- Stops the lift rod of a filling needle from turning and takes the spring that pushes the needle down.
- Rod: its lower end is 12 mm in diameter and 18 long, below a 14 mm shoulder. The last 5 mm must stay bare for the lever's roller.
- Guide pin: fixed, 8 mm, upright, its axis 30 mm behind the rod's. The rod travels 40 mm along it.
- Spring: 20 mm outside, round the 14 mm rod, pressing down with 7 to 17 N.
- The needle hangs 77 mm from the rod's axis and must enter a 4.8 mm neck with a 1.6 mm tube.
- Pin and spring are in place before the rod comes down from above, so this part must go in from the front.
- Under the table, lightly greased. Quantity: 20 a year.

The needle sits 77 mm out while the pin is only 30 mm from the rod, so play at the pin grows 2.6 times. I make the slot 8.1 mm wide for the 8 mm pin. The 0.1 mm of play becomes 0.26 at the needle, against 3.2 mm of room in the neck.

The slot is open at the back, so the fork slides onto the pin from the front before the rod is lowered through its 12 mm bore. It seats against the rod's shoulder. At 12 mm thick it leaves 6 mm of rod bare for the roller.

The body is 24 x 50 mm: wide enough to carry the 20 mm spring, with 8 mm prongs either side of the slot. An M5 set screw from the side holds it on the rod. Forces are small, so 6061 milled from a block will do.

The model, in CadQuery:

```python
"""Needle fork."""

import cadquery as cq

FORK_T = 12
GUIDE_PIN_OFF = 30

fork = (
    cq.Workplane("XY")
    .center(0, GUIDE_PIN_OFF / 2 - 2)
    .rect(24, GUIDE_PIN_OFF + 20)
    .extrude(FORK_T)
    .edges("|Z")
    .fillet(4)
)

# Needle slot
fork = (
    fork.copyWorkplane(cq.Workplane("XY", origin=(0, 0, FORK_T)))
    .pushPoints([(0, GUIDE_PIN_OFF + 9)])
    .slot2D(20 + 8.1, 8.1, 90)
    .cutThruAll()
)

# Main bore with a 0.5 mm lead-in
fork = (
    fork.copyWorkplane(cq.Workplane("XY", origin=(0, 0, FORK_T)))
    .pushPoints([(0, 0)])
    .cskHole(12, 12 + 2 * 0.5, 90)
)

# Cross hole from the side into the bore
fork = (
    fork.copyWorkplane(cq.Workplane("YZ", origin=(12, 0, FORK_T / 2)))
    .pushPoints([(0, 0)])
    .hole(5, 12)
)

result = fork
```
